A robot's tyre must come off its wheel at the farm while the sealed hub stays closed. This part keeps the tyre on from the outboard side.

- It lies on the hub's flat end face, which runs from 128 to 152 mm across.
- Inside 128 the face has an open groove, which should stay free.
- Six M4 screws on a 144 circle go through it into the hub. Their heads are 7.6 across. Three flush screw heads lie between them on the same circle.
- The tyre's bead sits on 152 mm and needs a lip of about 12 mm beside it.
- A wheel that skids in a bump pushes the bead outward with 780 N.
- Mud, stones, wet grass.
- 200 a year.

A flat ring is all that this needs, so it is cut by laser from 6 mm 6061-T6, drilled in a jig and tumbled to break the edges that touch the tyre.

The outside is 176, which gives the bead a lip of 12 mm. If a quarter of the circle takes the whole skid, the lip bends with 780 x 12 / 716 mm³ = 13 MPa. So 6 mm is ample, and stands up to stones.

The bore is 132. That stays 2 mm clear of the groove's edge on each side, and still supports the M4 heads fully: they reach in to a circle of 136.4. The six holes are 4.5 mm. Between them the ring is plain and lies over the three flush screws, which keep the hub shut when the ring is off.

The model, in FreeCAD:

```python
"""Rim ring. The rim's outer flange. With it off, the tyre leaves the closed hub."""

import math
import FreeCAD as App
import Part
from FreeCAD import Vector

CLEAR = {3: 3.4, 4: 4.5, 5: 5.5, 6: 6.6, 8: 9}  # clearance holes
BEAD_V = 35
RIM_D, RIM_V = 176, 41
SHELL_PCD = 144
SHELL_SCREWS = 6
RIM_BORE = 132


def circle_of(diameter, count, start=0, centre=(0, 0)):
    angles = [math.radians(start + 360 * k / count) for k in range(count)]
    return [(centre[0] + diameter / 2 * math.cos(a), centre[1] + diameter / 2 * math.sin(a)) for a in angles]


SHELL_HOLES = circle_of(SHELL_PCD, SHELL_SCREWS)

height = RIM_V - BEAD_V
ring = Part.makeCylinder(RIM_D / 2, height)
bore = Part.makeCylinder(RIM_BORE / 2, height)
holes = [Part.makeCylinder(CLEAR[4] / 2, height, Vector(x, y, 0)) for x, y in SHELL_HOLES]

result = ring.cut([bore] + holes)
Part.show(result)
```
